In a hand winch, this gear drives the drum and also clamps the load brake. It meshes at 144 mm centres with an 84-tooth gear of module 3, 20°, profile shift −0.3 and 12 mm face. From that gear's left face, going right, the shaft has a 20 mm journal, then an M24 × 3 right-hand thread from 24.5 to 42 mm, and is a plain 24 mm from 48 mm on. At 48 mm stands a friction washer, 60 mm outside and 24.5 mm inside, which the part must press to the right when the load turns it. The two linings can wear by 6 mm in all, and the part may back off by 1 mm. Drum torque is 257 N·m, the ratio 7 to 1. The brake runs dry, the teeth greased; 1,500 a year.

Seven to one against 84 teeth means 12 teeth. So few would be undercut, and a profile shift of +0.3 just prevents it and matches the gear's −0.3. The tooth force is 257 / 0.126 = 2.0 kN.

The part creeps right as the linings wear, so the teeth are 19 mm wide and still cover 11 of the gear's 12 mm after 7 mm of travel. The same travel needs a 24.5 mm counterbore, 7 mm deep, to pass over the plain shaft. A 60 mm flange, 6 mm thick, covers the washer. The neck between is 30 mm, just under the tooth roots, so the hob can run out.

Inside, a 20 mm bore under the teeth centres the part on the journal, and the thread follows. It is turned from 16MnCr5, tapped and hobbed. The teeth are case-hardened, and the bore is ground last.

The model, in OpenSCAD:

```openscad
/*
Pinion. It rides on the shaft's journal and thread; its flange presses the brake, and is counterbored to follow the linings' wear.

z runs to the right from the teeth's left end, which stands 6 mm left of the drum gear's left face while the linings are new.
*/

$fn = 96;
eps = 0.01;

COARSE = [[6, 1], [8, 1.25], [10, 1.5], [12, 1.75], [24, 3]];  // thread pitches
MODULE = 3;
PINION_TEETH = 12;
SHIFT = 0.3;
BACKLASH = 0.25;
SHAFT_BUSH = [20, 26, 16];
PINION_W = 19;
PINION_NECK = 30;
PINION_L = 54;
PINION_BORE_L = 11.5;
BRAKE_THREAD = [24, lookup(24, COARSE)];
BRAKE_D = 60;
BRAKE_T = 6;
LINING_T = 3;
BRAKE_BORE = BRAKE_THREAD[0] + 0.5;
TAKE_UP = 2 * LINING_T + 1;
PINION_THREAD = [PINION_BORE_L + 1.5 * BRAKE_THREAD[1], PINION_L - TAKE_UP];

module gear(teeth, shift, width) {
    deg = 180 / PI;
    steps = 12;
    pitch = MODULE * teeth / 2;
    angle = 20;
    base = pitch * cos(angle);
    root = pitch - (1.25 - shift) * MODULE;
    tip = pitch + (1 + shift) * MODULE;
    start = max(base, root + 0.3 * MODULE);

    // half the tooth's angle at radius r
    function half(r) =
        let (roll = acos(base / r))
        (90 + deg * 2 * shift * tan(angle)) / teeth
        - deg * BACKLASH / 2 / pitch
        + deg * tan(angle) - angle
        - deg * tan(roll) + roll;

    flank = [
        for (i = [0 : steps])
            let (r = start + (tip - start) * i / steps)
            r * [cos(half(r)), sin(half(r))]
    ];
    foot_angle = half(start) + deg * 0.4 / root;
    foot = (root - 0.3) * [cos(foot_angle), sin(foot_angle)];
    side = concat([foot], flank);
    other_side = [for (i = [len(side) - 1 : -1 : 0]) [side[i].x, -side[i].y]];

    linear_extrude(width) {
        circle(root);
        for (i = [0 : teeth - 1])
            rotate(360 * i / teeth)
                polygon(concat(side, other_side));
    }
}

// bore from height z out through the flange's face
module bore(d, z) {
    translate([0, 0, z])
        cylinder(d = d, h = PINION_L - z + eps);
}

difference() {
    union() {
        gear(PINION_TEETH, SHIFT, PINION_W);

        // neck
        cylinder(d = PINION_NECK, h = PINION_L);

        // flange
        translate([0, 0, PINION_L - BRAKE_T])
            cylinder(d = BRAKE_D, h = BRAKE_T);
    }
    bore(SHAFT_BUSH[0], -eps);
    bore(BRAKE_THREAD[0] - BRAKE_THREAD[1], PINION_BORE_L);
    bore(BRAKE_THREAD[0], PINION_THREAD[0]);
    bore(BRAKE_BORE, PINION_THREAD[1]);
}
```
